This part carries a servo's motor, angle sensor and gear shafts. Datum: middle shaft, top face z = 0; millimetres.

- Below: a 65.8 × 30 case at z = −5, rebated 1 deep behind a 0.8 rim, with 4.7 channels at (±29.1, ±11.2) for 2.5 screws.
- Motor, x = 15.2: face at −3.7, pilot 6.4, two M3 holes 17 apart across the case, 2 deep. Its 5.8 pinion ends at 1.8.
- Sensor, x = −17.5: 11 square, 4.5 thick, face at −3.4, pilot 6, shaft 3.
- Output bearing, x = −17.5: bore 8, 4 wide, from z = 2.2; 590 N.
- Middle pin's bush: 5 across, 3 long, top at 0.35; 280 N.
- Gear pin, x = 15.2: 2 across, from 3.1 up, inside a gear hollow 12 wide and open to 6.1.
- First wheel: 25.8 across, z = 0.4 to 1.6, on the middle shaft.
- Above: a cover with 1.5 walls, screwed down at (−8.5, ±11.8) by 2 mm screws that reach to z = −5.8.

Straight-opening tool; 30,000 a year.

The motor, the sensor and the lower shaft ends must line up, so I mould their seats in one piece of PA6-GF30. The plate is 2 mm thick with 1.8 mm walls.

A 7.98 mm post takes the bearing's bore, and a 9 mm shoulder carries its inner ring. An 11 mm wide beam beneath the post spreads the 590 N to the side walls and seats the sensor.

The gear pin has to stand over the motor pinion. A hood 9.4 mm across covers the pinion, with a boss for the pin on top; both fit inside the gear's hollow. The hood is cut away toward the first wheel so that the teeth can meet, and the mould's halves shut off in that window.

Motor screws bear on 2.2 mm of nylon, so an M3 × 4 enters the motor by 1.8 mm, within its 2 mm limit. Hollow 4.5 mm posts locate in the case's channels. Eight crush ribs on the lip grip the cover by 0.03 mm each and centre it without play.

CAD program (FreeCAD, mm):

```python
"""Gear deck."""

import math
import FreeCAD as App
import Part
from FreeCAD import Vector

LENGTH = 65.8
WIDTH = 30
CORNER_R = 1
DECK_H = 5
DRAFT = 0.6
LEAD_IN = 0.3
WALL, INSIDE_R = 1.8, 0.6  # side walls, and the fillet inside them
RIM, REBATE, REBATE_R, SPIGOT_PLAY = 0.8, 1, 1.5, 0.1  # spigot joint with the case below
OUTPUT_X, MOTOR_X = -17.5, 15.2  # shaft lines, from the middle shaft
CASE_SCREW_X = 29.1
CASE_SCREW_Y = 11.2
CASE_SCREW_HOLE = 2.7
CORNER_BOSS_R = 2.8
POST_D = 4.5
TOP_SCREW_X = -8.5
TOP_SCREW_Y = 11.8
TOP_SCREW_BORE = 4.2
SMALL_SCREW_PILOT = 1.6
COVER_WALL = 1.5
PLATE_T, LIP_H, LIP_T, DECK_POST_L = 2, 1.5, 1.2, 5
CRUSH_R, CRUSH_GRIP, CRUSH_X, CRUSH_Y = 0.6, 0.03, 27.5, 5  # eight crush ribs on the lip centre the top cover without play
PAD_D, PAD_H = 10, 0.2
DIMPLE_Y, DIMPLE_D, DIMPLE_H = 9, 3.6, 0.3
HOOD_D, HOOD_H, HOOD_CEILING, PIN_BOSS_D = 9.4, 3.5, 2.2, 5.4
SHOULDER_D = 9
FIRST_WHEEL = (0.3, 84, 0)
GEAR_ROOM = 0.3  # between tooth tips and the housing
END_PLAY = 0.05
FIRST_Z = 0.4
SECOND_Z = 2.2
DRUM_H = 6
DRUM_WEB = 2.1
OUTPUT_Z = 2.2
SECOND_PINION_Z = SECOND_Z + DRUM_H - DRUM_WEB
PIN_D = 2
PIN_Z = 3.1
BUSH_D = 5
BUSH_L = 3
BUSH_BOSS_D = 8.4
BEARING_BORE = 8
LOWER_W = 4
DECK_SEAT_D = BEARING_BORE - 0.02
MOTOR_Z = -3.7
MOTOR_BOSS_D = 6.4
MOTOR_HOLES = 17
MOTOR_SCREW_Z = -1.5
MOTOR_SCREW_HOLE, MOTOR_SCREW_BORE = 3.4, 6
POT_W = 11
POT_H = 4.5
POT_PILOT_D = 6
POT_PILOT_H = 1.2
POT_SHAFT_D = 3
POT_Z, POT_CLAMP = -3.4, 0.2  # its seat; the screws' bosses end short, so that the heads bear on its back
POT_SCREW_Y = 7.6
POT_SCREW_L = 5
POT_BOSS_L = 5
POT_BOSS_W = 4.5
UP = Vector(0, 0, 1)
SIDES = (1, -1)
CORNERS = [(a * CASE_SCREW_X, b * CASE_SCREW_Y) for a in SIDES for b in SIDES]
TOP_SCREWS = [(TOP_SCREW_X, side * TOP_SCREW_Y) for side in SIDES]
MOTOR_SCREWS = [(MOTOR_X, side * MOTOR_HOLES / 2) for side in SIDES]
POT_SCREWS = [(OUTPUT_X, side * POT_SCREW_Y) for side in SIDES]
DECK_BUSH_Z = FIRST_Z - END_PLAY - BUSH_L
PIN_BOSS_H = SECOND_PINION_Z - END_PLAY


def rise(run, angle):
    return run * math.tan(math.radians(angle))


def tip_d(gear):
    module, teeth, shift = gear
    return module * (teeth + 2 + 2 * shift)


def rounded_wire(x, y, z, length, width, radius):
    """A rectangle with round corners, centred on x, y."""
    a, b = length / 2 - radius, width / 2 - radius
    centres = [(a, b), (-a, b), (-a, -b), (a, -b)]
    arcs = [
        Part.makeCircle(radius, Vector(x + cx, y + cy, z), UP, 90 * i, 90 * i + 90)
        for i, (cx, cy) in enumerate(centres)
    ]
    edges = []
    for i, arc in enumerate(arcs):
        following = arcs[(i + 1) % 4]
        edges += [arc, Part.makeLine(arc.Vertexes[-1].Point, following.Vertexes[0].Point)]
    return Part.Wire(edges)


def rounded_block(x, y, z, length, width, radius, height, draft=0.0):
    """A block that starts at z; with a draft it gets smaller away from z."""
    start = rounded_wire(x, y, z, length, width, radius)
    if not draft:
        return Part.Face(start).extrude(Vector(0, 0, height))
    inset = rise(abs(height), draft)
    end = rounded_wire(x, y, z + height, length - 2 * inset, width - 2 * inset, radius - inset)
    return Part.makeLoft([start, end], True, True)


def outline(z, height, inset=0.0, radius=CORNER_R, draft=0.0):
    """The housing's plan from height z, drawn in all round."""
    return rounded_block(0, 0, z, LENGTH - 2 * inset, WIDTH - 2 * inset, radius, height, draft)


def screw_corners(z, height, inset, draft=0.0):
    """Four blocks that reach in from the corners; they end inside the wall."""
    length = LENGTH / 2 - CASE_SCREW_X + CORNER_BOSS_R
    width = WIDTH / 2 - CASE_SCREW_Y + CORNER_BOSS_R
    inside = outline(z, height, inset, REBATE_R, draft)
    return [
        rounded_block(a * LENGTH / 2, b * WIDTH / 2, z, 2 * length, 2 * width, CORNER_BOSS_R, height, draft).common(inside)
        for a in SIDES
        for b in SIDES
    ]


def bore(z, sizes, places, way=1, seam=0):
    """A stepped hole at each place: sizes are (radius, depth) from the mouth at z; it runs up, or down with way = -1."""
    points = [Vector(0, 0, 0)] + [Vector(r, 0, way * depth) for r, depth in sizes]
    points += [Vector(0, 0, way * sizes[-1][1]), points[0]]
    hole = Part.Face(Part.makePolygon(points)).revolve(Vector(0, 0, 0), UP, 360)
    hole = hole.rotated(Vector(0, 0, 0), UP, seam)
    return [hole.translated(Vector(x, y, z)) for x, y in places]


def led_in(d, depth, edge=LEAD_IN):
    return [(d / 2 + edge, 0), (d / 2, edge), (d / 2, depth)]


def cored(d, depth, edge=LEAD_IN):
    """A deep moulded hole: it has its size at half its depth, and widens toward its mouth."""
    draft = rise(depth / 2, DRAFT)
    return [(d / 2 + draft + edge, 0), (d / 2 + draft, edge), (d / 2 - draft, depth)]


def pinion_room():
    """Pilot of the motor's boss, and the room under the hood; it opens toward the first wheel."""
    d = MOTOR_BOSS_D + SPIGOT_PLAY
    sizes = led_in(d, -MOTOR_Z) + [(d / 2 - rise(HOOD_CEILING, 3), HOOD_CEILING - MOTOR_Z)]
    return bore(MOTOR_Z, sizes, [(MOTOR_X, 0)], seam=180)


def make_gear_deck():
    spigot_z = -DECK_H - REBATE + SPIGOT_PLAY
    lip_inset, wheel_r = COVER_WALL + SPIGOT_PLAY, tip_d(FIRST_WHEEL) / 2 + GEAR_ROOM
    deck = outline(-DECK_H, DECK_H, draft=DRAFT)
    deck = deck.fuse(outline(spigot_z, -DECK_H - spigot_z, RIM + SPIGOT_PLAY, REBATE_R))
    pocket = outline(spigot_z, -PLATE_T - spigot_z, WALL, draft=DRAFT)
    pocket = pocket.makeFillet(INSIDE_R, [e for e in pocket.Edges if e.CenterOfMass.z > -PLATE_T - 0.01])
    deck = deck.cut(pocket)

    # Underside: corner posts, seat of the motor, bosses
    deck = deck.fuse(screw_corners(-PLATE_T, spigot_z + PLATE_T, WALL - 0.4, DRAFT))
    post_l = DECK_POST_L - REBATE + SPIGOT_PLAY
    deck = deck.fuse([
        Part.makeCone(POST_D / 2, POST_D / 2 - rise(post_l, DRAFT), post_l, Vector(x, y, spigot_z), Vector(0, 0, -1))
        for x, y in CORNERS
    ])
    beam_w = WIDTH - 2 * WALL + 0.8
    seat_h = -PLATE_T - MOTOR_Z
    seat = [
        Part.makeCylinder(HOOD_D / 2, seat_h, Vector(MOTOR_X, 0, MOTOR_Z)),
        Part.makeBox(PLATE_T, beam_w, seat_h, Vector(MOTOR_X - PLATE_T / 2, -beam_w / 2, MOTOR_Z)),
        Part.makeCylinder(BUSH_BOSS_D / 2, seat_h, Vector(0, 0, MOTOR_Z)),
    ]
    seat += [Part.makeCylinder(MOTOR_SCREW_BORE / 2 + 1, seat_h, Vector(x, y, MOTOR_Z)) for x, y in MOTOR_SCREWS]
    deck = deck.fuse(seat)
    deck = deck.fuse([
        rounded_block(TOP_SCREW_X, side * (TOP_SCREW_Y - 0.1), -PLATE_T, 4.6, 4.4, 1, spigot_z + PLATE_T, DRAFT)
        for side in SIDES
    ])
    # beam under the output bearing's post, and seat of the potentiometer
    deck = deck.fuse(Part.makeBox(POT_W, beam_w, -PLATE_T - POT_Z, Vector(OUTPUT_X - POT_W / 2, -beam_w / 2, POT_Z)))
    # the potentiometer is clocked between its two screw bosses
    deck = deck.fuse([
        rounded_block(OUTPUT_X, side * (POT_W + SPIGOT_PLAY + POT_BOSS_W) / 2, POT_Z,
                      POT_BOSS_L, POT_BOSS_W, 1, POT_CLAMP - POT_H, DRAFT)
        for side in SIDES
    ])

    # Top side: lip, corner blocks, ribs, seat of the lower bearing, hood over the motor pinion
    lip = outline(0, LIP_H, lip_inset, REBATE_R)
    inner_l, inner_w = LENGTH - 2 * (lip_inset + LIP_T), WIDTH - 2 * (lip_inset + LIP_T)
    rib_end = TOP_SCREW_X - TOP_SCREW_BORE / 2 - 0.4
    lip = lip.cut([
        Part.makeBox(inner_l, inner_w, LIP_H, Vector(-inner_l / 2, -inner_w / 2, 0)),
        Part.makeBox(CASE_SCREW_X - rib_end, WIDTH, LIP_H, Vector(rib_end, -WIDTH / 2, 0)),
    ])
    side = WIDTH / 2 - lip_inset
    points = [(OUTPUT_X + 3, 0), (rib_end, side), (rib_end - 3.4, side), (OUTPUT_X, 0), (rib_end - 3.4, -side), (rib_end, -side)]
    points = [Vector(x, y, 0) for x, y in points]
    ribs = Part.Face(Part.makePolygon(points + points[:1])).extrude(Vector(0, 0, LIP_H))
    lip = lip.fuse([ribs] + screw_corners(0, LIP_H, lip_inset)).removeSplitter()
    crush_inset = COVER_WALL - CRUSH_GRIP + CRUSH_R
    on_sides = [(x, side * (WIDTH / 2 - crush_inset)) for x in (OUTPUT_X, CRUSH_X) for side in SIDES]
    on_ends = [(end * (LENGTH / 2 - crush_inset), side * CRUSH_Y) for end in SIDES for side in SIDES]
    crush = [(CRUSH_R, 0), (CRUSH_R, LIP_H - 2 * LEAD_IN), (CRUSH_R - LEAD_IN, LIP_H)]
    lip = lip.fuse(bore(0, crush, on_sides + on_ends, seam=45))
    deck = deck.fuse(lip)
    deck = deck.cut(Part.makeCylinder(DIMPLE_D / 2, DIMPLE_H, Vector(0, DIMPLE_Y, -DIMPLE_H)))
    deck = deck.fuse(Part.makeCylinder(PAD_D / 2, PAD_H))
    bosses = []
    for x, d, height in ((OUTPUT_X, SHOULDER_D, OUTPUT_Z), (MOTOR_X, HOOD_D, HOOD_H), (MOTOR_X, PIN_BOSS_D, PIN_BOSS_H)):
        boss = Part.makeCone(d / 2, d / 2 - rise(height, DRAFT), height, Vector(x, 0, 0))
        # the seam faces the wheel, where it is cut away
        bosses.append(boss.rotated(Vector(x, 0, 0), UP, 180 if x > 0 else 0))
    wheel = Part.makeCone(wheel_r, wheel_r + rise(PIN_BOSS_H, DRAFT), PIN_BOSS_H).rotated(Vector(0, 0, 0), UP, 90)
    deck = deck.fuse(bosses[0].fuse(bosses[1:]).cut(wheel))
    seat_r, seat_top = DECK_SEAT_D / 2, OUTPUT_Z + LOWER_W - 0.2
    deck = deck.fuse(bore(0, [(seat_r, 0), (seat_r, seat_top - LEAD_IN), (seat_r - LEAD_IN, seat_top)], [(OUTPUT_X, 0)]))
    deck = deck.removeSplitter()

    # Holes
    holes = pinion_room()
    holes += bore(PIN_BOSS_H, led_in(PIN_D, PIN_BOSS_H - PIN_Z, 0.2), [(MOTOR_X, 0)], -1)
    holes += bore(PAD_H, led_in(BUSH_D, PAD_H - DECK_BUSH_Z), [(0, 0)], -1)
    pilot = led_in(POT_PILOT_D + SPIGOT_PLAY, POT_PILOT_H + 0.2)
    shaft_r = POT_SHAFT_D / 2 + 0.2
    holes += bore(POT_Z, pilot + [(shaft_r, POT_PILOT_H + 0.2), (shaft_r, DECK_H + seat_top)], [(OUTPUT_X, 0)])
    holes += bore(POT_Z - POT_H + POT_CLAMP, led_in(SMALL_SCREW_PILOT, POT_SCREW_L + 0.6, 0.2), POT_SCREWS)
    holes += bore(0, led_in(SMALL_SCREW_PILOT, -spigot_z), TOP_SCREWS, -1)
    sunk = [(MOTOR_SCREW_BORE / 2, 0), (MOTOR_SCREW_BORE / 2, -MOTOR_SCREW_Z), (MOTOR_SCREW_HOLE / 2, -MOTOR_SCREW_Z), (MOTOR_SCREW_HOLE / 2, -MOTOR_Z)]
    holes += bore(0, sunk, MOTOR_SCREWS, -1)
    holes += bore(LIP_H, cored(CASE_SCREW_HOLE + 0.1, LIP_H + DECK_H + DECK_POST_L, 0.1), CORNERS, -1)
    for hole in holes:
        deck = deck.cut(hole)
    return deck.removeSplitter()


result = make_gear_deck()
Part.show(result)
```
